- The threaded core of a hand-turned plastic brush cap. It must press a contact disc onto the brush sleeve and carry current if that joint slackens.
- Datum: the sleeve's outer end, on the brush axis.
- Sleeve: thread M10 × 0.75 from 1.3 to 7.0 mm below the datum; plain 9 mm end above it.
- Disc: 8.6 mm across, 0.5 mm thick, lying on the sleeve's end. A bead of solder under 3 mm across and 1 mm high stands on its middle.
- A soldered tag lies 7.0 mm below the datum and must not be touched.
- The plastic round the insert is 14.4 mm across at its mouth and ends 5.5 mm above the datum. It needs at least 1 mm everywhere.
- Current 3.1 A, 11 A for 5 s; brush spring 1.1 N.
- Two a motor, 12,000 a year.

Metal must meet metal here, because plastic under a clamped contact creeps and lets go. The insert is therefore a blind cup whose floor presses the disc straight onto the sleeve. Free-cutting brass C360 conducts, threads cleanly and is quick to turn from rod.

The bore is 7 mm deep: 6.5 mm down the sleeve plus the disc's 0.5 mm. The mouth then stops 0.5 mm short of the tag when the floor is tight. Thread runs for the first 5.9 mm, and about seven turns engage. The plain length behind it gives the tap room to run out.

A 3 mm pocket, 1 mm deep, clears the solder bead, so the disc sits flat. The floor is 2.5 mm thick, which leaves 1.5 mm under the pocket. The outside is 11.4 mm: 0.7 mm of brass over the thread, and 1.5 mm left for the plastic at the mouth.

On a smooth outside, only the plastic's shrinkage keeps the cap from spinning on the insert, and that grip creeps away too. A straight knurl therefore runs round the floor, where the brass is thickest: 60 grooves at 0.6 mm pitch, 0.25 mm deep and 1.5 mm long. A hard twist of 1 N m puts 175 N on the 45 mm² of plastic in them, a shear of only 4 MPa. The grooves stop 0.5 mm short of the floor's two faces, so the cap can't slide off endways either. Their band is turned to 11.2 mm first; rolling then raises the crests no higher than the 11.4 mm outside, and the plastic keeps its thickness.

CAD program (CadQuery, mm):

```python
"""Cap insert. A brass cup. Its floor clamps the contact disc to the sleeve, metal on metal; should it slacken,
the spring holds the disc to the floor, and the current passes through the thread.

Z = 0 is the cup's mouth, 6.5 below the sleeve's outer end; Z points outward, toward the floor.
CAP_BASE_R and SLEEVE_OUT_R count from the motor shaft's axis."""

import cadquery as cq

CAP_BASE_R = 25
CAP_THREAD, CAP_PITCH, CAP_INSERT_D, CAP_FLOOR_T = 10, 0.75, 11.4, 2.5  # seven turns engage, which bear more than the hollow sleeve does
CAP_POCKET_D, CAP_POCKET_L = 3, 1  # for the braid's solder
CAP_KNURLS, CAP_KNURL_DEPTH, CAP_KNURL_L = 60, 0.25, 1.5  # closed at both ends, so the cap can neither spin nor slide off
SLEEVE_OUT_R = 31.5
DISC_T = 0.5
CAP_BORE_L = SLEEVE_OUT_R + DISC_T - CAP_BASE_R
CAP_THREAD_L = CAP_BORE_L - 1.5 * CAP_PITCH
CAP_INSERT_L = CAP_BORE_L + CAP_FLOOR_T

cup = (
    cq.Workplane("XY")
    .circle(CAP_INSERT_D / 2)
    .extrude(CAP_INSERT_L)
    .faces("<Z")
    .workplane()
    .cboreHole(CAP_THREAD - CAP_PITCH, CAP_THREAD, CAP_THREAD_L, CAP_BORE_L)
    .faces("<Z")
    .workplane()
    .hole(CAP_POCKET_D, CAP_BORE_L + CAP_POCKET_L)
)

# Straight knurl, midway along the floor's rim
knurl = (
    cq.Workplane("XY")
    .workplane(offset=CAP_INSERT_L - (CAP_FLOOR_T + CAP_KNURL_L) / 2)
    .polarArray(CAP_INSERT_D / 2, 0, 360, CAP_KNURLS)
    .polygon(4, 2 * CAP_KNURL_DEPTH)
    .extrude(CAP_KNURL_L)
)

result = cup.cut(knurl)
```
